Each jaw of a miniature gripper turns on a fixed pin that spans a slotted housing. Heights are from the slot's middle, positive towards the mounting face at +10 mm.

- Housing holes: 3.00 mm H7, open at the mounting face. One ends on a ledge at −9.0 mm, the other at −9.4 mm. Nothing may stand above the mounting face.
- Jaw: 3.00 mm H6 bore, 5.92 mm thick, in the middle of a 6.0 mm slot.
- An M3 flat-point set screw, square to the pin, locks it and sets its angle: at +7.2 mm for the first hole, −7.2 mm for the second.
- Load from the jaw: up to 0.85 kN as a jolt.
- Five million greased quarter turns out and back.
- The same pin should serve both holes; 2,000 are needed yearly.

A jaw swinging millions of times on a fixed pin calls for a hard, smooth surface, so the pin is 100Cr6, turned, hardened and ground to 2.97 mm. The jolt bends it across the slot with 850 × 6.0 / 8 = 640 N mm, or about 250 MPa.

It is 18.9 mm long. On the higher ledge its end lies 0.1 mm under the mounting face, and on the lower one 0.5 mm.

The flat lies 1.25 mm from the axis, centred 2.5 mm from one end. Turned end for end, the pin brings that flat to either screw. The flat is 3.6 mm long and the screw's point no more than 2.3 mm across, which covers the 0.2 to 0.3 mm by which the two miss each other. Both ends have 0.3 mm chamfers to enter the holes.

CAD program (CadQuery, mm):

```python
"""Pivot pin."""

import cadquery as cq

PIVOT_D = 3  # not 2.5: the smallest bore that can be ground in the hardened jaw
PIN_PLAY, PIN_EDGE = 0.03, 0.3
PIVOT_FLAT = 1.25
PIVOT_PIN_L, PIVOT_FLAT_AT, PIVOT_FLAT_W = 18.9, 2.5, 3.6
PIVOT_PIN = (PIVOT_D, PIVOT_PIN_L, PIVOT_FLAT, PIVOT_FLAT_AT, PIVOT_FLAT_W)


def flatted_pin(d, length, flat, flat_at, flat_w):
    """A ground pin from z = 0 down, with a flat toward -y for its locking screw."""
    pin = (
        cq.Workplane("XY")
        .circle((d - PIN_PLAY) / 2)
        .extrude(-length)
        .edges("%CIRCLE")
        .chamfer(PIN_EDGE)
    )
    flat_cut = (
        cq.Workplane("XY")
        .box(d, d, flat_w)
        .translate((0, -flat - d / 2, -flat_at))
    )
    return pin.cut(flat_cut)


result = flatted_pin(*PIVOT_PIN)
```
